A tyre changer's cabinet needs a floor that joins its wall to four rubber feet and to the workshop's concrete. The wall stands on it: 400 x 855 mm outside, 3 mm thick, open on the left between two 35 mm returns. From the middle of the front edge (x right, y back), the feet have M8 studs at (-120, 60), (140, 60), (140, 825) and (-170, 905). The last stands behind the wall, because the machine's column leans back and would otherwise tip it. Each foot may carry 75 kg. After levelling, the machine is held down by four M10 floor anchors, whose places are free. The floor gets wet, and the yearly need is 600.

The foot behind the wall decides the outline: the floor has to run out to it as a heel. The heel is 149 mm wide and ends at y 935. With 75 kg on the foot, 50 mm behind the wall, it bends with 37 Nm; in 4 mm sheet that is 37,000 / 397 mm³, or about 93 MPa, which S235 carries.

The piece is flat, so laser cutting is all it needs before it is welded in and powder coated. Its edge lies 1 mm inside the wall's outer face, which leaves a small step for the weld. On the left it stops at x -150 as far back as the rear return.

The feet get 9 mm holes. Each anchor gets a 12 mm hole 50 mm from a foot. The feet hold the sheet 20 mm above the concrete, and a tightened M10 anchor pulls with 10 kN or more. On a 50 mm lever even a 149 mm width of this sheet yields at 235 x 397 = 93 Nm, or 1.9 kN, and the foot may carry only 75 kg. So the floor as drawn can't be bolted down on its feet alone: after levelling, each anchor needs a steel packer under the sheet, 40 x 40 mm with a 12 mm hole, about 20 mm high and shimmed to fill the gap, before it is tightened.

CAD program (CadQuery, mm):

```python
"""Cabinet floor."""

import cadquery as cq

CLEAR = {3: 3.4, 4: 4.5, 5: 5.5, 6: 6.6, 8: 9, 10: 11}  # clearance holes by thread
CAB_W = 400
CAB_D = 855
FLOOR_T = 4
FLOOR_LEFT = -150
HEEL_X, HEEL_Y = -50, 935  # the floor reaches out behind the column, against tipping
FEET = [(-120, 60), (140, 60), (-170, HEEL_Y - 30), (140, CAB_D - 30)]
ANCHORS, ANCHOR_D = [(-120, 110), (140, 110), (-120, HEEL_Y - 30), (140, CAB_D - 80)], 12  # for M10 floor anchors, one beside each foot
WALL_T = 3
WALL_R = 3
WALL_RETURN = 35


x, back, turn = CAB_W / 2 - 1, CAB_D - 1, CAB_D - WALL_RETURN
floor = (
    cq.Workplane("XY")
    .polyline([(FLOOR_LEFT, 1), (x, 1), (x, back), (HEEL_X, back), (HEEL_X, HEEL_Y), (-x, HEEL_Y), (-x, turn), (FLOOR_LEFT, turn)])
    .close()
    .extrude(FLOOR_T)
    .edges("|Z")
    .fillet(WALL_T + WALL_R - 1)
    .faces(">Z")
    .workplane(origin=(0, 0, 0))
    .pushPoints(FEET)
    .hole(CLEAR[8])
    .faces(">Z")
    .workplane(origin=(0, 0, 0))
    .pushPoints(ANCHORS)
    .hole(ANCHOR_D)
)

result = floor
```
